Inside each rubber track of a field robot, a frame carries three rollers and a sprung front wheel, and bolts to the hull. Positions are forward of the robot's middle and above ground, in mm. Roller axles, 150 long with M10 end screws, lie at −215, −5 and 205, 87 up. The front wheel, 270 in diameter, has a 25 axle that slides from 438 to 478, 168 up. The equal rear wheel turns at −482. Six M12 hull bolts sit at −300, −95 and 110, 134 and 184 up. The belt's lower run lies 33 up; its upper lugs hang to 268. An M16 tension nut at 56 to 71 and its locknut at 42 to 56, both 168 up, need a spanner from outside. Loads are 1.7 kN of weight, 6.5 kN of spring force and 2 kN sideways at the front axle, where separate ribs will help. Soil falls in. Ten a year, for both sides.

One folded channel, open downward, holds both ends of every axle in line. It is 5 mm S355, laser-cut and bent, 160 mm wide outside, so the 150 mm axles fit between its legs.

The roller slots are 10.5 mm wide and open at the lower edge, 72 mm up. With the belt off, a roller drops out once its screws are slack. At the front the top ends at 300 mm and only two prongs go on, narrowing to 72 mm deep. Fully pushed back, the wheel still clears the top by about 11 mm. The prongs' slots guide the axle over its 40 mm of travel.

The middle window in each leg runs from −70 to 66 mm, which exposes the flats of both nuts to a spanner. Two openings in the top let soil fall through, clear of the rollers. The hull's bolt holes are in both legs, so one frame serves either side.

CAD program (build123d, mm):

```python
"""Track frame."""

from build123d import *

CUT = Mode.SUBTRACT
CLEAR = {3: 3.4, 4: 4.5, 5: 5.5, 6: 6.6, 8: 9, 10: 11, 12: 13.5, 16: 17.5}
TRACK_PITCH = 100
TRACK_LUGS = 28
CARCASS = 21
TREAD = 12
WHEEL_R = 135
PINS = 9
WHEELBASE = (TRACK_LUGS - PINS) * TRACK_PITCH / 2
REAR_X = -482
FRONT_X = REAR_X + WHEELBASE
TAKE_UP, RECOIL = 10, 30  # the idler is let out for a stretched track, and yields to a stone
AXLE_Z = WHEEL_R + CARCASS + TREAD
HULL_TOP = 370
FRAME_T, FRAME_HALF, FRAME_X, FRAME_Z, FRAME_NOSE_R = 5, 80, (-335, 300), (72, 218), 36
FRAME_BEND = 8
FRAME_BOLT_X, FRAME_BOLT_Z = (-300, -95, 110), (134, 184)
FRAME_WINDOWS, FRAME_WINDOW_Z = [(-275, -120), (-70, 66), (138, 225)], (114, 192)  # a spanner on the tension nuts swings 38 degrees in the middle one
SOIL_WAYS, SOIL_WAY_W = [(-320, -272), (-158, -62)], 100  # soil drops off the frame, clear of the rollers
ROLLER_X = (-215, -5, 205)
ROLLER_D = 108
ROLLER_Z = CARCASS + TREAD + ROLLER_D / 2
B6205 = (25, 52, 15, 33.6)
SLIDE_PLAY = 0.5
DECK_L = 1150


def circles(d, points, mode=CUT):
    with Locations(*points):
        Circle(d / 2, mode=mode)


def folded(line, t, radius, plane):
    """The section of a bent sheet: one face follows the line, the metal lies to its left."""
    points = [Vector(*p) for p in line]
    ways = [(b - a).normalized() for a, b in zip(points, points[1:])]
    lefts = [Vector(-w.Y, w.X) for w in ways]
    back = [p + (a + b) * (t / (1 + a.dot(b))) for p, a, b in zip(points, lefts[:1] + lefts, lefts + lefts[-1:])]
    with BuildSketch(plane) as sketch:
        Polygon(*[(p.X, p.Y) for p in points + back[::-1]], align=None)
        for front, rear, a, b in zip(points[1:], back[1:], ways, ways[1:]):
            inner, outer = (rear, front) if a.cross(b).Z > 0 else (front, rear)
            fillet(sketch.vertices().sort_by_distance(inner)[0], radius)
            fillet(sketch.vertices().sort_by_distance(outer)[0], radius + t)
    return sketch.sketch


FRAME_HOLES = [(x, z) for x in FRAME_BOLT_X for z in FRAME_BOLT_Z]

nose = FRONT_X + TAKE_UP
with BuildPart() as frame:
    extrude(folded([(FRAME_HALF, FRAME_Z[0]), (FRAME_HALF, FRAME_Z[1]), (-FRAME_HALF, FRAME_Z[1]), (-FRAME_HALF, FRAME_Z[0])], FRAME_T, FRAME_BEND, Plane.YZ), DECK_L / 2, both=True)
    with BuildSketch(Plane.XZ):
        Polygon((FRAME_X[0], FRAME_Z[0]), (FRAME_X[1] - 40, FRAME_Z[0]), (FRAME_X[1] + 60, AXLE_Z - FRAME_NOSE_R), (nose, AXLE_Z - FRAME_NOSE_R), (nose, AXLE_Z + FRAME_NOSE_R),
                (FRAME_X[1], AXLE_Z + FRAME_NOSE_R), (FRAME_X[1], HULL_TOP), (FRAME_X[0], HULL_TOP), align=None)
        circles(2 * FRAME_NOSE_R, [(nose, AXLE_Z)], Mode.ADD)
        with Locations((FRONT_X + (TAKE_UP - RECOIL) / 2, AXLE_Z)):
            SlotCenterToCenter(TAKE_UP + RECOIL - SLIDE_PLAY, B6205[0] + SLIDE_PLAY, mode=CUT)
        with Locations(*[(x, FRAME_Z[0]) for x in ROLLER_X]):  # a roller drops out once its bolts are slackened
            SlotCenterToCenter(2 * (ROLLER_Z - FRAME_Z[0]), 10 + SLIDE_PLAY, rotation=90, mode=CUT)
        for start, stop in FRAME_WINDOWS:
            with Locations((start, FRAME_WINDOW_Z[0])):
                RectangleRounded(stop - start, FRAME_WINDOW_Z[1] - FRAME_WINDOW_Z[0], 8, align=Align.MIN, mode=CUT)
        circles(CLEAR[12], FRAME_HOLES)  # in both legs, so that one frame serves either side
    extrude(amount=FRAME_HALF, both=True, mode=Mode.INTERSECT)
    with BuildSketch(Plane.XY.offset(FRAME_Z[1])):
        for start, stop in SOIL_WAYS:
            with Locations(((start + stop) / 2, 0)):
                RectangleRounded(stop - start, SOIL_WAY_W, 12)
    extrude(amount=-FRAME_T, mode=CUT)

result = frame.part
```
